A webbing strap closes a leg brace, and its rear end is fixed to the brace's shell by two rivets. Rivets alone would pull through the weave. This part sits in the strap's folded end and passes the pull on to them.

- Strap: 45 mm wide, 1 mm thick, folded round the part's rear edge.
- Rivets: 4 mm in diameter, 22 mm apart across the strap, centred on it.
- Pull along the strap: 355 N at each step, or 740 N if none of the wearer's weight rests on the brace. A hard landing brings 1.7 times either.
- The strap must not be cut at the fold, and the stack should stay low under clothing.
- It gets wet with sweat and rain, and can't be reached for cleaning.
- Two per brace, so 600 a year.

Metal would need its edges rounded so as not to cut the webbing. Acetal doesn't rust or swell in sweat, and is laser-cut from sheet ready to use, with no tool to pay for.

The plate is as wide as the strap, 45 mm, so the fold pulls on its whole edge. It is 2 mm thick. At 740 N each rivet takes 370 N, and 370 / (4 × 2) = 46 MPa of bearing if the plate takes it all; at 355 N it is 22 MPa. A hard landing can bring 1.7 × 46 = 78 MPa, which may stretch the holes and has to be tested. A thinner sheet would save height but raise these in proportion. The thickness also keeps the webbing from creasing flat at the fold.

It is 12 mm long, with about 4 mm of material between each 4.1 mm hole and the edge. The corners have a 2 mm radius, where the strap's edges would otherwise wear.

The model, in OpenSCAD:

```openscad
// Strap plate. Lies in the strap's fold, takes its pull over the whole width and hands it to two rivets.

$fn = 96;

STRAP_WIDTH = 45;
STRAP_ROOT = 12;  // flat on the strap plate
PLATE_T = 2;  // the strap's root is folded round this plate
PLATE_CORNER = 2;
RIVET_PITCH = 22;
RIVET_HOLE = 4.1;
RIVET_PAIR = [for (way = [-1, 1]) [0, way * RIVET_PITCH / 2, 0]];

module plate() {
    linear_extrude(PLATE_T)
        difference() {
            offset(r = PLATE_CORNER)
                square([STRAP_ROOT - 2 * PLATE_CORNER, STRAP_WIDTH - 2 * PLATE_CORNER], center = true);
            for (rivet = RIVET_PAIR)
                translate(rivet)
                    circle(d = RIVET_HOLE);
        }
}

plate();
```
